- Lower shell of a survey aircraft's pod; it encloses a bonded frame, batteries and electronics.
- Datum: x from the centreline, y aft of the wing's leading edge, z above the ground.
- Upper shells meet it at z = 320. Nose at y = −555; maximum width 202 mm.
- A cowl meets it at y = 300: 174 mm wide, reaching 104 mm below z = 320.
- Main gear: a level leaf, 60 mm wide and 6 mm thick, crosses the belly at y = 205 with its top at z = 224. Four M5 bolts at x = ±30, y = 205 ± 14.
- Nose leg, 16 mm across, at y = −362, with a 74 mm wheel. Pitot tube, 5 mm, at y = −405.
- Latch on each side at y = −158, z = 310; its 2.2 mm screws sit 6.5 and 17 mm lower.
- A 10 × 21 mm plug passes through the right side at y = 108, z = 283.
- Cooling air must enter clear of wheel spray.
- The frame takes the landing loads. Sun and wet grass. 150 a year.

The shell is large and thin, and only 150 are needed a year, so I vacuum-form it from ABS sheet with a 1.3 mm wall. A hollow tool gives the outside its shape, and 1.5° of draft on the sides lets the shell out.

The belly lies at z = 216. A recess 8 mm deep crosses it, so the 6 mm leaf sits 2 mm inside the outline. Its flat is 64 mm wide, 2 mm more than the leaf on each side, and its flanks lean 30° from vertical so that they also release.

Two air slots, 50 × 24 mm, lie at y = −488, well ahead of the nose wheel. The leg's hole is 18 mm, which leaves 1 mm all round. The plug's corners span 23.3 mm, so a round 24 mm hole passes it. The edge stops 0.09 mm short of the parting, to keep the shells from fouling. Trimming and drilling follow forming, then paint.

The model, in build123d:

```python
"""Tub."""

import functools
import math
from bisect import bisect
from itertools import accumulate
from build123d import *

POD_WALL = 1.3
SEAM = 0.09  # each half shell ends so far from its parting
DRAFT = 1.5
SMALL_CLEAR = 2.4
M5_CLEAR = 5.5
NOTCH_Y = 50
AXIS_Z = 320  # thrust line, and the parting of the shells
NOSE_Y = -555
HATCH_Y = -60
COWL_Y = 300
NOSE_LENGTHS, NOSE_FULLNESS = (240, 400, 330), 2.1  # rounding of the sides, the top and the belly
POD_ROWS = (  # y, half width, height above and depth below the parting, fullness above and below, tumblehome
    (NOSE_Y, 101, 105, 104, 2.1, 2.1, 0), (-350, 101, 105, 104, 2.2, 2.7, 0), (-150, 101, 105, 104, 2.4, 3.8, 0),
    (HATCH_Y, 100, 107, 104, 2.5, 4.2, 0), (-25, 99, 108, 104, 2.8, 4.3, 0), (0, 98, 109, 104, 3.6, 4.4, 0),
    (25, 97, 111, 104, 6.5, 4.5, 0), (NOTCH_Y, 96, 113, 104, 10, 4.6, 0), (170, 92, 113, 104, 12, 5, 0), (COWL_Y, 87, 113, 104, 12, 5, 0))
HATCH_LATCH_Y, HATCH_LATCH_Z = -158, 310
INLET_X, INLET_Y, INLET_SIZE = 27, -488, (50, 24)  # cooling air is rammed in through the chin, ahead of the wheel's spray
ARMING_Y, ARMING_Z, ARMING_HOLE = 108, 283, 24  # the arming plug, in the right side under the wing
GEAR_Y = 205
LEAF_TOP = 224
LEAF_W = 60
GEAR_BOLTS = [(x, GEAR_Y + y) for x in (-30, 30) for y in (-14, 14)]
NOSE_GEAR_Y = -362
LEG_D = 16
LATCH_HOLES = ((-6.5, 0), (-17, 0))
PITOT_Y = -405
PITOT_D = 5


@functools.cache
def row_slopes(rows):
    rates = [[(v - u) / (b[0] - a[0]) for u, v in zip(a[1:], b[1:])] for a, b in zip(rows, rows[1:])]
    return [rates[0], *([2 * p * q / (p + q) if p * q > 0 else 0 for p, q in zip(a, b)] for a, b in zip(rates, rates[1:])), rates[-1]]


@functools.cache
def blend(rows, x):
    """The rows' values at x, on curves that pass through them and never overshoot; straight on beyond the ends."""
    slopes = row_slopes(rows)
    if not rows[0][0] < x < rows[-1][0]:
        k = 0 if x <= rows[0][0] else -1
        return [v + s * (x - rows[k][0]) for v, s in zip(rows[k][1:], slopes[k])]
    k = bisect([r[0] for r in rows], x) - 1
    step = rows[k + 1][0] - rows[k][0]
    t = (x - rows[k][0]) / step
    return [(1 + 2 * t) * (1 - t) ** 2 * a + t * (1 - t) ** 2 * step * p + t * t * (3 - 2 * t) * b + t * t * (t - 1) * step * q
            for a, b, p, q in zip(rows[k][1:], rows[k + 1][1:], slopes[k], slopes[k + 1])]


def stations(sizes, start, end, count):
    """Places for a loft's sections, at even steps along its outline."""
    fine = [start + (end - start) * (1 - math.cos(math.pi * k / 600)) / 2 for k in range(601)]
    marks = [(x, *sizes(x)) for x in fine]
    run = [0, *accumulate(math.dist(a, b) for a, b in zip(marks, marks[1:]))]
    inner = [(bisect(run, s := run[-1] * k / count) - 1, s) for k in range(1, count)]
    return [start, *(fine[i] + (fine[i + 1] - fine[i]) * (s - run[i]) / (run[i + 1] - run[i]) for i, s in inner), end]


def within(curve, x, inset):
    """The height at x of the line that runs inset under a curve."""
    return min(curve(x + inset * math.sin(t)) - inset * math.cos(t) for t in (math.radians(k) for k in range(-90, 91, 3))) if inset else curve(x)


def closed_spline(points, corners):
    """A smooth line through the points, closed by straight lines through the corners."""
    ends = [points[-1], *corners, points[0]]
    return Wire([Edge.make_spline(points, parameters=list(range(len(points)))), *(Edge.make_line(a, b) for a, b in zip(ends, ends[1:]))])


def slope(degrees):
    return math.tan(math.radians(degrees))


def frame(origin, z, x=None):
    return Plane(origin, x_dir=x, z_dir=z).location


def other_side(place, thickness=None):
    """The same place on the right side: a flat piece of that thickness is turned over, any other has its y reversed."""
    plane = Plane(place)
    across = lambda v: Vector(-v.X, v.Y, v.Z)
    return frame(across(plane.origin + plane.z_dir * (thickness or 0)), across(plane.z_dir) * (1 if thickness is None else -1), across(plane.x_dir))


def both(*places, thickness=None):
    """All on the left, then all on the right."""
    return [*places, *(other_side(p, thickness) for p in places)]


def circles(centres, d, mode=Mode.SUBTRACT):
    with Locations(*centres):
        Circle(d / 2, mode=mode)


def drill(places, d, depth=4):
    """Holes through a thin wall, each along its frame's z, in the part at hand."""
    with Locations(*places):
        Cylinder(d / 2, 2 * depth, mode=Mode.SUBTRACT)


def pod_sizes(y, side, rows=POD_ROWS, inset=0):
    """Half width, height from the parting, fullness and tumblehome of the upper (side 1) or lower (-1) half."""
    def size(k):
        def curve(at):
            reach = min(max((at - NOSE_Y) / NOSE_LENGTHS[k], 0), 1)
            return blend(rows, at)[k] * (1 - (1 - reach) ** NOSE_FULLNESS) ** (1 / NOSE_FULLNESS)
        return within(curve, y, inset)
    row = blend(rows, y)
    return size(0), size(1 if side > 0 else 2), row[3 if side > 0 else 4], row[5] * (side > 0)


def pod_point(sizes, side, turn):
    """(x, z) on a half section; turn runs from 0 at the left parting to pi at the right."""
    half, high, full, lean = sizes
    c, s = math.cos(turn), math.sin(turn)
    r = (abs(c) ** full + abs(s) ** full) ** (-1 / full)
    return (half - slope(DRAFT) * high * r * s - lean * half * (r * s) ** 2) * r * c, AXIS_Z + side * high * r * s


def pod_line(sizes, side, past=0):
    return [pod_point(sizes, side, math.pi * k / 40) for k in range(-past, 41 + past)]


def pod_at(y, side, rows=POD_ROWS, inset=0, x=None, z=None):
    """The place on the left half of the shell that has this x, or this z."""
    sizes, low, high = pod_sizes(y, side, rows, inset), 0, math.pi / 2
    for _ in range(30):
        found = pod_point(sizes, side, turn := (low + high) / 2)
        low, high = (turn, high) if (found[0] > x if z is None else side * found[1] < side * z) else (low, turn)
    return Vector(found[0], y, found[1])


def pod_tangent(y, z, rows=POD_ROWS):
    """A frame on the left side of the shell: x up, z outward."""
    on = lambda dy, dz: pod_at(y + dy, 1 if z > AXIS_Z else -1, rows, z=z + dz)
    up, aft = on(0, 1) - on(0, -1), on(1, 0) - on(-1, 0)
    return frame(on(0, 0), aft.cross(up), up)


@functools.cache
def pod_half(side, start, end, count, inset=0):
    """The pod on one side of the parting, and a little past it."""
    ys = stations(lambda y: pod_sizes(y, side, inset=inset)[:2], max(start, NOSE_Y + (inset + 0.1 if inset else 0.3)), end, count)
    return Solid.make_loft([closed_spline([Vector(x, y, z) for x, z in pod_line(pod_sizes(y, side, inset=inset), side, 2)], []) for y in ys])


def leaf_seat(inset):
    """The recess across the belly, in (y, z)."""
    with BuildSketch() as seat:
        with Locations((GEAR_Y, LEAF_TOP + inset)):
            Trapezoid(LEAF_W + 4 + 2 * (14 + inset) * slope(30), 14, 60, align=(Align.CENTER, Align.MAX))
    return seat.sketch


@functools.cache
def tub_body(inset=0):
    with BuildPart() as body:
        add(pod_half(-1, NOSE_Y, COWL_Y + 20 + inset, 76, inset))
        extrude(Plane.YZ * leaf_seat(inset), amount=120, both=True, mode=Mode.SUBTRACT)
    return body.part


def pod_shell(body, side, start=None, end=None, relief=SEAM):
    """One shell of the pod, trimmed at its parting and to length."""
    with BuildPart() as shell:
        add(body())
        if side:
            split(bisect_by=Plane((0, 0, AXIS_Z + side * relief), z_dir=(0, 0, side)))
        if start:
            split(bisect_by=Plane((0, start, 0), z_dir=(0, 1, 0)))
        if end:
            split(bisect_by=Plane((0, end, 0), z_dir=(0, -1, 0)))
        add(body(POD_WALL), mode=Mode.SUBTRACT)
    return shell.part


POD_LATCH = pod_tangent(HATCH_LATCH_Y, HATCH_LATCH_Z)


def spots(place, centres, z=0):
    return [place * Pos(x, y, z) for x, y in centres]


POD_LATCH_HOLES = both(*spots(POD_LATCH, LATCH_HOLES))
ARMING = other_side(pod_tangent(ARMING_Y, ARMING_Z))


def tub_cutouts():
    with BuildSketch() as cuts:
        circles([(0, NOSE_GEAR_Y)], LEG_D + 2, Mode.ADD)
        circles([(0, PITOT_Y)], PITOT_D + 0.5, Mode.ADD)
        circles(GEAR_BOLTS, M5_CLEAR, Mode.ADD)
        with Locations((-INLET_X, INLET_Y), (INLET_X, INLET_Y)):
            SlotOverall(*INLET_SIZE, rotation=90)
    return cuts.sketch


with BuildPart() as tub:
    add(pod_shell(tub_body, -1, end=COWL_Y - SEAM))
    extrude(tub_cutouts(), amount=AXIS_Z, dir=(0, 0, 1), mode=Mode.SUBTRACT)
    drill(POD_LATCH_HOLES, SMALL_CLEAR)
    drill([ARMING], ARMING_HOLE)

result = tub.part
```
